Users switch a lab instrument's light with a gloved finger through this piece, which must also keep spills and 70% alcohol out of the hole it sits in. Depths count from the instrument's top face, on the hole's axis: the top is 2 mm thick with a 15.5 mm hole, a circuit board lies 8.6 mm down, and on it a switch with a 3.5 mm knob reaches up to 4.3 mm down, clicking at 2.6 N after 0.25 mm. Screw bosses, with the fillets at their roots, leave a radius of 9 mm free below the top, the whole press should take 2 to 5 N and return by itself, a thumb may push with 50 N, and 1,500 a year are wanted.

A moving cap in a separate seal would leave a gap for liquid, so cap, dish and seal are one unbroken skin of compression-moulded silicone.

The skirt is 17.4 mm across, wider than the hole, and 1.5 mm thick. Its free height is 7.75 mm in a space of 6.6 mm, so top and board squeeze it by 15% and it seals under the top. The rim above it fills the hole to within about 0.15 mm of flush.

The 8 mm cap hangs in the dish on a web 0.8 mm thick at its thinnest. It lies at least 1.2 mm below the top face, where a resting hand is less likely to press it. As moulded, a 5 mm stem ends 0.3 mm above the knob. Squeezing the skirt lowers it by about 0.15 mm, which still leaves the switch free of preload. The web should add about 0.5 N at full travel, for 3.1 N in all, to be tested.

A 1.5 mm notch in the skirt's foot lets air out on the dry side. A shallow bar marks the cap.

CAD program (build123d, mm):

```python
"""Button. Cap, dish and sealing skirt in one unbroken skin, at its free height; the dish is the web that returns the cap.

The instrument's top face lies at z = 122, and the hole's axis is the Z axis.
"""

from build123d import *

HEIGHT = 122
WALL = 2
BUTTON_D = 8
BUTTON_TOP = 120.8
BUTTON_R = 0.3
DISH_D, DISH_DEPTH, DISH_LAND = 15.5, 1.6, 0.4
BAR_W, BAR_DEPTH = 1, 0.35
SKIRT_D, SKIRT_WALL, WEB_T, STEM_D, VENT = 17.4, 1.5, 0.8, 5, 1.5
SQUEEZE_FOOT, SQUEEZE_RIM = 1, 0.15  # 15% of the skirt's free height
SWITCH_H = 4.3
FREE_TRAVEL = 0.3  # from the stem to the switch, as moulded; the squeeze takes up about half
CONTROL_Z = 113.4
UP = (Align.CENTER, Align.CENTER, Align.MIN)

foot, shoulder, dish = CONTROL_Z - SQUEEZE_FOOT, HEIGHT - WALL + SQUEEZE_RIM, HEIGHT - DISH_DEPTH
tip, web = CONTROL_Z + SWITCH_H + FREE_TRAVEL, dish - WEB_T
cap, rim, skirt, bore = BUTTON_D / 2, DISH_D / 2, SKIRT_D / 2, SKIRT_D / 2 - SKIRT_WALL
with BuildPart() as button:
    with BuildSketch(Plane.XZ):
        with BuildLine():
            Polyline((cap, dish), (cap, BUTTON_TOP), (0, BUTTON_TOP), (0, tip), (STEM_D / 2, tip), (STEM_D / 2, web), (bore, web), (bore, foot),
                     (skirt, foot), (skirt, shoulder), (rim, shoulder), (rim, HEIGHT), (rim - DISH_LAND, HEIGHT))
            TangentArc((cap, dish), (rim - DISH_LAND, HEIGHT), tangent=(1, 0))
        make_face()
    revolve(axis=Axis.Z)
    fillet(button.edges().filter_by_position(Axis.Z, BUTTON_TOP - 0.01, BUTTON_TOP + 0.01), BUTTON_R)
    with Locations((0, bore, foot)):  # lets the air out from under the cap, on the dry side
        Box(VENT, 3 * SKIRT_WALL, VENT, align=UP, mode=Mode.SUBTRACT)
    with BuildSketch(Plane.XY.offset(BUTTON_TOP)):
        SlotCenterPoint((0, BUTTON_D / 4), (0, 0), BAR_W)
    extrude(amount=-BAR_DEPTH, mode=Mode.SUBTRACT)

result = button.part
```
